- Seals a motor's terminal box to the pedestal it stands on, to IP65, all round the lead opening.
- Datum: middle of the pedestal's top.
- Pedestal: a raised land 66 by 35 mm with 2 mm corners, on which the box seats metal to metal for earthing. Round it runs a step 1.2 mm deep and at least 3 mm wide, open to the outside, 72 by at least 41 mm overall.
- Box: flat underside that covers the whole step.
- Four M4 screws on a 28 mm square, inside the land, pull the box down.
- Oil mist and coolant splashes; up to 110 °C at times.
- One per motor, 1,500 a year.

The land stops the box, so the gasket's thickness alone sets its squeeze. Nitrile sheet of 1.5 mm in the 1.2 mm step is squeezed by a fifth, whatever the screw torque, and the box still touches metal for earth.

Nitrile withstands oil and coolant. The shape is flat, so a steel-rule die cuts it from sheet.

The outline follows the pedestal, 72 by 41 mm with 3 mm corners. The window is 66.5 by 35.5 mm, 0.25 mm clear of the land on every side, so the gasket drops over it and is located by it without riding up. That leaves a frame 2.75 mm wide. Squeezed rubber has to go somewhere, and the step's open side lets it bulge outward. The screws stand inside the window, so the frame needs no holes.

CAD program (build123d, mm):

```python
"""Box gasket. Its underside is drawn on z = 0. In place it lies on the step's floor, 1.2 below the datum."""

from build123d import *

CAST_FILLET = 3
PEDESTAL_L = 41
PEDESTAL_W = 72
REBATE_W = 3
BOX_GASKET_T = 1.5
LAND, LAND_R = (PEDESTAL_W - 2 * REBATE_W, PEDESTAL_L - 2 * REBATE_W), 2

with BuildPart() as gasket:
    with BuildSketch():
        RectangleRounded(PEDESTAL_L, PEDESTAL_W, CAST_FILLET)
        RectangleRounded(LAND[1] + 0.5, LAND[0] + 0.5, LAND_R, mode=Mode.SUBTRACT)
    extrude(amount=BOX_GASKET_T)

result = gasket.part
```
